This is the live or neutral pin of a 15 A, 230 V Australian wall plug. Measured from the plug's face, it must present a blade 6.35 x 1.6 mm and 17 mm long, easy to enter in the socket. Its first 8.7 mm carry a moulded insulating sleeve, rooted 2.6 mm behind the face, and there the sleeved pin may be no more than 1.78 mm thick and 6.35 wide. The plug's faceplate is moulded round it to 5.3 mm behind the face and must hold it when someone pulls with 100 N. Behind that, and ending within 14 mm of the face, a 2.5 mm² copper core is welded on. Yearly need: 60,000.

The sleeve decides the shape. With only 1.78 mm over it, a full 1.6 mm blade would leave 0.09 mm of plastic a side. So I thin the pin to 1.0 x 5.55 mm from 2.6 behind the face to 8.7 in front, which gives the sleeve about 0.4 mm all round. The waist keeps 5.55 mm² of brass, 2.7 A/mm² at 15 A, and still more than twice the section of the core.

The blank is punched from hard 1.6 mm brass strip, C260, which conducts well enough and stays straight in a tight socket. The waist's faces are then ground, and nickel plating protects the surface from wear and tarnish.

The tip has 1.6 mm corner radii and is bevelled at 15° to 0.8 mm, so it finds the slot. A 1.5 mm hole 4.2 mm behind the face fills with the faceplate's plastic and locks the pin. The tail ends 12 mm back, leaving 6.7 mm bare for the weld.

CAD program (CadQuery, mm):

```python
"""Power pin."""

from math import radians, tan
import cadquery as cq

PIN_T = 1.6
POWER_PIN_W = 6.35
POWER_PIN_L = 17
PIN_TIP, PIN_BEVEL = 0.8, 15
PIN_TAIL, PIN_HOLE, PIN_HOLE_Z, PIN_WAIST = -12, 1.5, -4.2, 1
SLEEVE_L = 8.7
SLEEVE_T = 0.4
SLEEVE_ROOT = -2.6


def symmetric(half):
    """Close a right-hand half profile with its mirror image."""
    return half + [(-x, z) for x, z in reversed(half)]


def pin_outline(width, length, waist):
    """Corners (x, z) of a wall pin; the waist takes the insulating sleeve."""
    return symmetric([
        (width / 2, PIN_TAIL),
        (width / 2, SLEEVE_ROOT),
        (width / 2 - waist, SLEEVE_ROOT),
        (width / 2 - waist, SLEEVE_L),
        (width / 2, SLEEVE_L),
        (width / 2, length),
    ])


POWER_PIN = pin_outline(POWER_PIN_W, POWER_PIN_L, SLEEVE_T)

# Side profile (y, z): bevelled tip and thinned waist
bevel_z = POWER_PIN_L - (PIN_T - PIN_TIP) / 2 / tan(radians(PIN_BEVEL))
PIN_SIDE = symmetric([
    (PIN_T / 2, PIN_TAIL),
    (PIN_T / 2, SLEEVE_ROOT),
    (PIN_WAIST / 2, SLEEVE_ROOT),
    (PIN_WAIST / 2, SLEEVE_L),
    (PIN_T / 2, SLEEVE_L),
    (PIN_T / 2, bevel_z),
    (PIN_TIP / 2, POWER_PIN_L),
])

side = cq.Workplane("YZ").polyline(PIN_SIDE).close().extrude(POWER_PIN_W, both=True)

result = (
    cq.Workplane("XZ")
    .polyline(POWER_PIN).close()
    .moveTo(0, PIN_HOLE_Z).circle(PIN_HOLE / 2)
    .extrude(PIN_T, both=True)
    .edges("|Y").edges("<Z").fillet(0.8)
    .edges("|Y").edges(">Z").fillet(1.6)
    .intersect(side)
)
```
